Please design the floor of a plug-in sensor turret for a drone. Datum (mm): the turret's upright axis, z 0 on the drone's roof, nose −y.

The ABS housing above is 23.8 wide inside. It begins in a half round at y −13.8 and ends at y 21, with its rear corners cut off from (±11.9, 16) to (±7, 21). It takes 1.4 screws at (±6.2, 16.3), with its bosses ending at z 2.3, and at (±6.6, −8.5), ending at z 3.0. Its side walls at y 0.9 must be free to bend inward by 0.5, over a width of 9.

The floor carries a stepper motor, 6 across and 12 long, upright at y 11.2 with its upper face at z 5.7; the roof is open below it. It also carries a pin header of 8 x 4 x 2 at y −8.5, pins down and solder tails 2.8 up, which sees 16 N each way when plugged. A lug under the gear wheel circles at radius 4 to 6.2, z 5.5 to 7.1, and is 29 degrees wide; at zero it points to the nose. It must be stopped at 150 degrees to each side. 100,000 a year.

The plugging force sets the layout. The header sits in a pocket with 1.15 mm walls, 1.05 beside the screw heads, under a 1 mm roof whose edge takes the push, and one pair of screws stands right beside it. The pocket is open below, so the header is glued in to take the pull: over its four sides, 48 mm², 16 N comes to 0.33 N/mm². With the rear pair alone, 16 N would act on a 1 mm plate 25 mm away from them.

The stepper is pushed up from below and glued into a sleeve of 8.6 mm outside, which reaches down through the roof's opening. A slot lets its wires out.

For the end stops, one fixed lug stands behind the axis, also 29 degrees wide. Two such lugs leave 150 degrees each way, and the motor can find its zero against them. A rib ties the lug to the stepper's sleeve.

Both side edges are cut back to x 10.6, so the housing's walls can bend. It is moulded in ABS, with the screw heads sunk from below.

The model, in CadQuery:

```python
"""Turret floor. Carries the plug, the stepper in a sleeve with a slot for its wires, and the lug on which the head finds its zero.

Drawn in the drone's own coordinates: the turret's axis stands at y -35.5, and the roof lies at z 52.5.
"""

import math
import cadquery as cq

WALL = 1.2
THIN = 1.0
SMALL_CLEAR = 1.6
SMALL_HEAD = 3.0
TURRET_Y = -35.5
TURRET_SEAT = 52.5
TURRET_SWEEP = 150
TAB_Y = -34.6
PLUG_Y = -44.0
PLUG_PITCH = 2.0
PLUG_BAR = 2.0
MODULE = 0.4
WHEEL_TEETH = 42
PINION_TEETH = 14
GEAR_LOW = 59.6
STEPPER_Y, STEPPER_FACE, STEPPER_LENGTH = TURRET_Y + MODULE * (WHEEL_TEETH + PINION_TEETH) / 2, 58.2, 12.0
TURRET_FLOOR_PLAN = [(11.7, -49.1, 11.5), (11.7, -19.5, 2), (7, -14.7, 1.5)]
TURRET_SCREWS = [((6.2, -19.2), TURRET_SEAT + 2.3), ((6.6, PLUG_Y), TURRET_SEAT + PLUG_BAR + THIN)]


def slope(height, draft):
    return abs(height) * math.tan(math.radians(draft))


def level(z, x=0, y=0):
    """A horizontal workplane at height z, with its origin at x, y."""
    return cq.Workplane("XY", origin=(x, y, z))


def floor_plate(height):
    """The floor's plan with its rounded corners, raised from the seat."""
    half = [(x, y) for x, y, _ in TURRET_FLOOR_PLAN]
    plate = level(TURRET_SEAT).polyline(half + [(-x, y) for x, y in reversed(half)]).close().extrude(height)
    for x, y, r in TURRET_FLOOR_PLAN:
        corners = cq.selectors.BoxSelector((-x - 0.1, y - 0.1, 0), (x + 0.1, y + 0.1, 100))
        plate = plate.edges("|Z").edges(corners).fillet(r)
    return plate


def plug_plan(z, grow=0.0):
    return level(z, y=PLUG_Y).rect(4 * PLUG_PITCH + 2 * grow, 2 * PLUG_PITCH + 2 * grow)


def stop_lug(root, tip):
    """A lug behind the turret's axis; it leaves the sweep free."""
    flank = math.tan(math.radians((180 - TURRET_SWEEP) / 2 - 0.3))
    return (
        level(root, y=TURRET_Y)
        .polyline([(4 * flank, 4), (6.2 * flank, 6.2), (-6.2 * flank, 6.2), (-4 * flank, 4)])
        .close()
        .offset2D(slope(tip - root, 0.6), "intersection")
        .extrude(tip - root, taper=0.6)
    )


def rib(y0, y1, z0, z1, thick):
    """A rib along y, thick across at its edge z1 and drafted toward its root z0."""
    grow = 2 * slope(z1 - z0, 0.6)
    return level(z0, y=(y0 + y1) / 2).rect(thick + grow, y1 - y0 + grow).extrude(z1 - z0, taper=0.6)


def turned(profile):
    """A profile of corners (radius, height) turned about the stepper's axis."""
    return cq.Workplane("XZ", origin=(0, STEPPER_Y, 0)).polyline(profile).close().revolve(360, (0, 0), (0, 1))


def wire_slot():
    height = TURRET_SEAT + 3.4 - low
    grow = 2 * slope(height, 0.6)
    return level(low, 2.7, STEPPER_Y).rect(5.4 + grow, 1.6 + grow).extrude(height, taper=0.6)


top, low = TURRET_SEAT + THIN, STEPPER_FACE - STEPPER_LENGTH

floor = floor_plate(THIN).cut(level(50).pushPoints([(-11.8, TAB_Y), (11.8, TAB_Y)]).rect(2.4, 11).extrude(10))

# Stepper sleeve and plug housing
sleeve_top = STEPPER_FACE + THIN
sleeve = turned([
    (0, low),
    (4.3 - slope(top - low, 0.6), low),
    (4.3, top),
    (4.3 - slope(sleeve_top - top, 1), sleeve_top),
    (0, sleeve_top),
])
floor = floor.union(sleeve).union(plug_plan(top, WALL).extrude(PLUG_BAR, taper=1))

# Screw bosses, kept within the floor's plan
plan = floor_plate(PLUG_BAR + THIN)
for (x, y), high in TURRET_SCREWS:
    bosses = (
        level(TURRET_SEAT)
        .pushPoints([(-x, y), (x, y)])
        .circle((SMALL_HEAD + 2.1) / 2)
        .extrude(high - TURRET_SEAT, taper=1)
    )
    floor = floor.union(bosses.intersect(plan))

floor = floor.union(stop_lug(top, GEAR_LOW - 0.3))
floor = floor.union(rib(TURRET_Y + 5, STEPPER_Y - 3, top, GEAR_LOW - 1.9, 2))

# Stepper bore, with the hole for its shaft, and the slot for its wires
bore = turned([
    (0, low),
    (3.03 + slope(STEPPER_LENGTH, 0.5), low),
    (3.03, STEPPER_FACE),
    (1.2, STEPPER_FACE),
    (1.2, 62),
    (0, 62),
])
floor = floor.cut(bore).cut(wire_slot())

# Plug seat and opening
floor = floor.cut(plug_plan(TURRET_SEAT, 0.05).extrude(PLUG_BAR)).cut(plug_plan(50, -0.5).extrude(10))

# Screw holes, with the heads sunk from below
for (x, y), high in TURRET_SCREWS:
    holes = level(50).pushPoints([(-x, y), (x, y)])
    floor = floor.cut(holes.circle(SMALL_HEAD / 2).extrude(high - THIN - 50))
    holes = level(50).pushPoints([(-x, y), (x, y)])
    floor = floor.cut(holes.circle(SMALL_CLEAR / 2).extrude(10))

result = floor
```
